- Ties the front and rear leg on one side of a drone's landing frame, so that they can't lean over in a landing with forward speed.
- Datum: midway between the legs (y) and ground level.
- The legs' inner faces are at y = ±149.
- It lies against a block on each leg. The blocks reach from height 94 to 120 and are tapped M3 at y = ±145, heights 103 and 111.
- Near each leg a crank swings through this part's plane, at y = 143.5 to 147.5 and up to height 68.
- A sliding hook passes below, up to height 62.
- A servo's ears come down to height 126 at one end.
- Load: 10 N along y at a foot. Assume this part takes all of it.
- Quantity: 20 a year. Used outdoors, in the dry.

A foot pushed with 10 N turns its block with 10 x 107 = 1,070 N mm. The two screws are 8 mm apart, so each takes 134 N. In 1.5 mm of phenolic laminate that is 134 / (1.5 x 3) = 30 MPa on the hole, which the material stands, so I go no thicker.

The plate gets its stiffness from depth. It fills the 298 mm between the legs and reaches from height 64 to 120, below the servo and above the hook. Bending in its own plane stays under 2 MPa.

The cranks would strike the lower corners. A notch of 8 x 8 mm at each one raises the edge to 72 mm there, 4 mm above their path.

It is a plain routed outline with four 3.2 mm holes, the same for either side.

CAD program (FreeCAD, mm):

```python
"""Side plate, drawn lying flat: X is the brief's y, Y is the height above the ground."""

import FreeCAD as App
import Part
from FreeCAD import Vector

M3_CLEAR = 3.2
PANEL_T = 1.5
ARCH_Y = 149
BLOCK_L = 26
BLOCK_T = 8
BLOCK_NARROW = 8
SIDE_FROM = 64
SIDE_TO = 120
SIDE_NOTCH = 8
BLOCK_Z = SIDE_TO - BLOCK_L / 2

plate = Part.makeBox(2 * ARCH_Y, SIDE_TO - SIDE_FROM, PANEL_T, Vector(-ARCH_Y, SIDE_FROM, 0))
for x in (-ARCH_Y, ARCH_Y):
    notch = Part.makeBox(2 * SIDE_NOTCH, 2 * SIDE_NOTCH, PANEL_T,
                         Vector(x - SIDE_NOTCH, SIDE_FROM - SIDE_NOTCH, 0))
    plate = plate.cut(notch)  # the cranks swing here

# both upright edges of each notch's inner wall
corners = [e for e in plate.Edges
           if e.BoundBox.ZLength > PANEL_T / 2
           and abs(abs(e.CenterOfMass.x) - (ARCH_Y - SIDE_NOTCH)) < 0.01]
plate = plate.makeFillet(3, corners)

for x in (-(ARCH_Y - BLOCK_T / 2), ARCH_Y - BLOCK_T / 2):
    for y in (BLOCK_Z - BLOCK_NARROW / 2, BLOCK_Z + BLOCK_NARROW / 2):
        plate = plate.cut(Part.makeCylinder(M3_CLEAR / 2, PANEL_T + 2, Vector(x, y, -1)))

result = plate
Part.show(result)
```
